This shaft takes the torque of a track drive from a gear reducer to a coupling: up to 340 N m, both ways, at no more than 83 r/min.

Everything is measured outward from the face of the reducer's hollow output. That output has a 35 mm bore, 114 deep, closed at the far end. The coupling's near face is at 21.5 and its middle at 106; its bore is 35 too, and the next shaft comes in from the other side and must not be touched. Both bores have a keyway for 10 × 8 keys, and the two line up. The coupling has a set screw of its own. The coupling gives way to misalignment, so count on torque only. Your shaft must not wander either way. It's under the hull, in damp and dust. 600 a year.

Two 35 mm bores with a gap of 21.5 mm between them suggest a plain shaft with a collar in the gap. The collar, 21 mm long, fills the gap between reducer and coupling but for half a millimetre, so the shaft can't wander further than that and needs no rings or end screws.

I turn it from C45 bar of 44.45 mm, which stays as it is for the collar. The ends are 0.04 mm under 35, to slide in by hand. One reaches 104 mm into the reducer, the other ends at 101, 5 short of the coupling's middle.

Each end has a keyway for a key 45 mm long. At 340 N m a key carries 340 / 0.0175 = 19.4 kN on 35 × 3 mm of flank, or 185 MPa, which C45 stands. Taken as only 30 mm thick at the keyways, the shaft sees 64 MPa. Both keyways lie in line and are milled in one set-up.

The model, in CadQuery:

```python
"""Reducer shaft. Keyed in the hollow output, on whose face its collar bears at z = 0"""

import cadquery as cq

B6207 = (35, 72, 17)
EASY = 0.04
SHAFT_BAR = 44.45
OUTPUT_IN, OUTPUT_COLLAR, OUTPUT_OUT, OUTPUT_KEY_Z = 104, 21, 101, (-50, 61)  # the reducer's shaft, from the face of its hollow output
KEY_W = 10
KEY_H = 8
KEY_DEPTH = 5
KEY_L = 45


def turned(*points):
    """Revolves a half section of (radius, z) about Z."""
    return cq.Workplane("XZ").polyline(points).close().revolve(360, (0, 0), (0, 1))


def keyways(levels):
    return (
        cq.Workplane("YZ")
        .workplane(offset=B6207[0] / 2 - KEY_DEPTH)
        .pushPoints([(0, z) for z in levels])
        .slot2D(KEY_L, KEY_W, 90)
        .extrude(KEY_H)
    )


r, bar = (B6207[0] - EASY) / 2, SHAFT_BAR / 2
shaft = turned((0, -OUTPUT_IN), (r - 1, -OUTPUT_IN), (r, 1 - OUTPUT_IN), (r, 0), (bar, 0), (bar, OUTPUT_COLLAR), (r, OUTPUT_COLLAR), (r, OUTPUT_OUT - 1), (r - 1, OUTPUT_OUT), (0, OUTPUT_OUT))

result = shaft.cut(keyways(OUTPUT_KEY_Z))
```
